- The player's foot pushes this board to drive a drum pedal. Datum: the heel hinge's axis; x toward the toe, z out of the tread.
- Hinge: 6 mm pin, 70 mm long. The fixed knuckle with its bushes is 55 mm wide and needs 9 mm free round the axis; a fixed ledge lies 10 mm below the axis.
- Chain block under the toe: 12 mm square, its top at z = 1.5, on an M5 countersunk screw at x = 242 (head 11.2 mm). Its 4.4 mm tongue leaves forward to the chain's pin at (262, −5). End the board by x = 256.
- Beyond x = 200 it passes between posts: stay within y ±35.
- At full stroke a clamp screw comes up to z = −11 near x = 190.
- Load: 300 N down at x = 170, bare feet or shoes.
- 50,000 a year.

Held at the hinge and at the chain, the board bends with 300 × 170 × 92 / 262 = 18 Nm under the foot. It should be light, because the foot lifts and drops it on every stroke.

An aluminium A380 die casting suits the shape: a 3.5 mm skin with side walls and two long ribs, 11 mm deep in all and open below. At x = 170 that gives about 50 MPa in the rims. The rims end at z = −4, which leaves 7 mm over the clamp screw.

The plan is 92 mm wide under the ball of the foot and 43 mm at the toe, so it clears the posts. At the heel, two ears 56 mm apart straddle the knuckle and take the pin in a press fit. They reach 8.7 mm below the axis, 1.3 mm short of the ledge.

A tapered notch in the toe wall takes the tongue and keeps the chain block from turning on its one screw. Seventeen raised bars, 0.8 mm high, give grip.

CAD program (CadQuery, mm):

```python
"""Footboard."""

import cadquery as cq

DRAFT, CORE_DRAFT, WALL = 2, 3, 3.5
HINGE_D = 6
HINGE_L = 70
HINGE_SINK = 8.5
BUSH_FLANGE = 1
EAR_PLAY = 0.5
KNUCKLE_Y = 26.5
BOARD_TOP = 7
BOARD_RIM = -4
BOARD_EAR = 8
BOARD_GAP = 9
TOE = 254
BOARD_EDGE = [(25, 35), (58, 35), (92, 40), (134, 46), (170, 40.5), (203, 28.5), (230, 23.5), (TOE, 21.5)]
BOARD_RIB_Y, BOARD_BOSSES = 11, [(54, 0), (123, 0), (202, 0), (154, -31), (154, 31)]
TOE_SCREW, TOE_HOLE, TOE_SINK = 242, 5.5, 11.2  # for ISO 10642 M5
TREAD = range(30, 230, 12)
BLOCK_TOP = 1.5
NOTCH_W = 5.6


def cone(r1, r2, height, foot, axis=(0, 0, 1)):
    return cq.Solid.makeCone(r1, r2, height, cq.Vector(foot), cq.Vector(axis))


def spline(points):
    return cq.Edge.makeSpline([cq.Vector(x, y, 0) for x, y in points])


def fraction_at(edge, x, inset=0):
    """The fraction of the edge's length where the edge, moved in by inset, reaches x."""
    start, end = 0.0, 1.0
    for _ in range(40):
        middle = (start + end) / 2
        if edge.positionAt(middle).x + inset * edge.tangentAt(middle).y < x:
            start = middle
        else:
            end = middle
    return (start + end) / 2


def board_plan(z, inset, heel):
    """The board's outline at height z, inset all round and cut off at x = heel."""
    edge = [(heel, BOARD_EDGE[0][1] - inset), *[(x, y - inset) for x, y in BOARD_EDGE[:-1]], (TOE - inset, BOARD_EDGE[-1][1] - inset)]
    toe, radius = TOE - inset, 9 - inset
    flank = spline(edge)

    # toe corner, tangent to the flank and to the toe
    at = fraction_at(flank, toe - radius, radius)
    start, tangent = flank.positionAt(at), flank.tangentAt(at)
    toe_y = start.y - radius * tangent.x
    flank = flank.trim(flank.paramAt(0), flank.paramAt(at))
    corner = cq.Edge.makeTangentArc(start, tangent, cq.Vector(toe, toe_y, 0))

    outline = cq.Wire.assembleEdges(
        [
            cq.Edge.makeLine(cq.Vector(heel, -edge[0][1], 0), cq.Vector(heel, edge[0][1], 0)),
            flank,
            corner,
            cq.Edge.makeLine(cq.Vector(toe, toe_y, 0), cq.Vector(toe, -toe_y, 0)),
            corner.mirror("XZ"),
            flank.mirror("XZ"),
        ]
    )
    return outline.moved(cq.Location(cq.Vector(0, 0, z)))


def board_side():
    """The board's side outline, with the ear round its hinge."""
    return (
        cq.Workplane("XZ")
        .polyline([(0, BOARD_TOP + 1), (0, -8), (4, -8), (10, BOARD_RIM), (TOE + 1, BOARD_RIM), (TOE + 1, BOARD_TOP + 1)])
        .close()
        .extrude(60, both=True)
        .moveTo(0, BOARD_TOP - BOARD_EAR + 0.3)
        .circle(BOARD_EAR)
        .extrude(60, both=True)
    )


def board_hollow(low, under):
    """The space between walls, ribs and bosses."""
    ribs = (
        cq.Workplane("XY", origin=(TOE / 2, 0, under + 1))
        .pushPoints([(0, -BOARD_RIB_Y), (0, BOARD_RIB_Y)])
        .rect(TOE, 4)
        .extrude(-12, taper=CORE_DRAFT)
    )
    rib_side = (
        cq.Workplane("XZ")
        .polyline([(15, under + 0.5), (36, BOARD_RIM - 1), (TOE, BOARD_RIM - 1), (TOE, under + 0.5)])
        .close()
        .extrude(20, both=True)
    )
    plans = [board_plan(low, 2.6, BOARD_GAP + 4), board_plan(under, 3.4, BOARD_GAP + 5)]
    hollow = cq.Workplane(obj=cq.Solid.makeLoft(plans)).cut(ribs.intersect(rib_side))
    for x, y in BOARD_BOSSES:
        hollow = hollow.cut(cone(3.4, 3.9, 7, (x, y, 0.5 if y else -2)))
    hollow = hollow.cut(cone(6.5, 7, 4, (TOE_SCREW, 0, BLOCK_TOP)))
    hollow = hollow.cut(cone(4, 4.4, 4, (TOE_SCREW - 18, 0, 0)))
    return hollow.faces(">Z").edges().fillet(0.6)


def board_treads():
    edge = spline(BOARD_EDGE)
    treads = cq.Workplane("XY", origin=(0, 0, BOARD_TOP))
    for x in TREAD:
        y = edge.positionAt(fraction_at(edge, x)).y
        treads = treads.moveTo(x, 0).slot2D(2 * y - 16, 6, 90)
    return treads.extrude(0.8, taper=20)


def board_casting():
    low, under = BOARD_TOP - 2 * BOARD_EAR, BOARD_TOP - WALL
    plans = [board_plan(low, -0.2, -10), board_plan(BOARD_TOP, 0.35, -10)]
    board = (
        cq.Workplane(obj=cq.Solid.makeLoft(plans))
        .faces(">Z")
        .edges("not <X")
        .fillet(1.2)
        .intersect(board_side())
    )
    gap = (
        cq.Workplane("XY", origin=(BOARD_GAP - 15, 0, low))
        .placeSketch(cq.Sketch().rect(30, 2 * (KNUCKLE_Y + BUSH_FLANGE + EAR_PLAY)).vertices().fillet(1))
        .extrude(20, taper=-DRAFT)
    )
    # notch that keys the chain block
    notch = (
        cq.Workplane("XY", origin=(TOE - 2, 0, BOARD_RIM))
        .rect(8, NOTCH_W)
        .extrude(BLOCK_TOP - BOARD_RIM, taper=4)
    )
    return (
        board.cut(gap)
        .cut(board_hollow(low, under))
        .cut(cone(2.2, 1.8, 3.5, (TOE_SCREW - 18, 0, 0)))
        .cut(notch)
        .union(board_treads())
    )


board = board_casting().cut(cq.Workplane("XZ").circle(HINGE_D / 2).extrude(40, both=True))
for side in (1, -1):
    board = board.cut(cone(HINGE_SINK / 2 + 1, 0, HINGE_SINK / 2 + 1, (0, -side * (HINGE_L / 2 + 1), 0), (0, side, 0)))

result = (
    board.copyWorkplane(cq.Workplane("XY", origin=(0, 0, BOARD_TOP)))
    .moveTo(TOE_SCREW, 0)
    .cskHole(TOE_HOLE, TOE_SINK, 90)
)
```
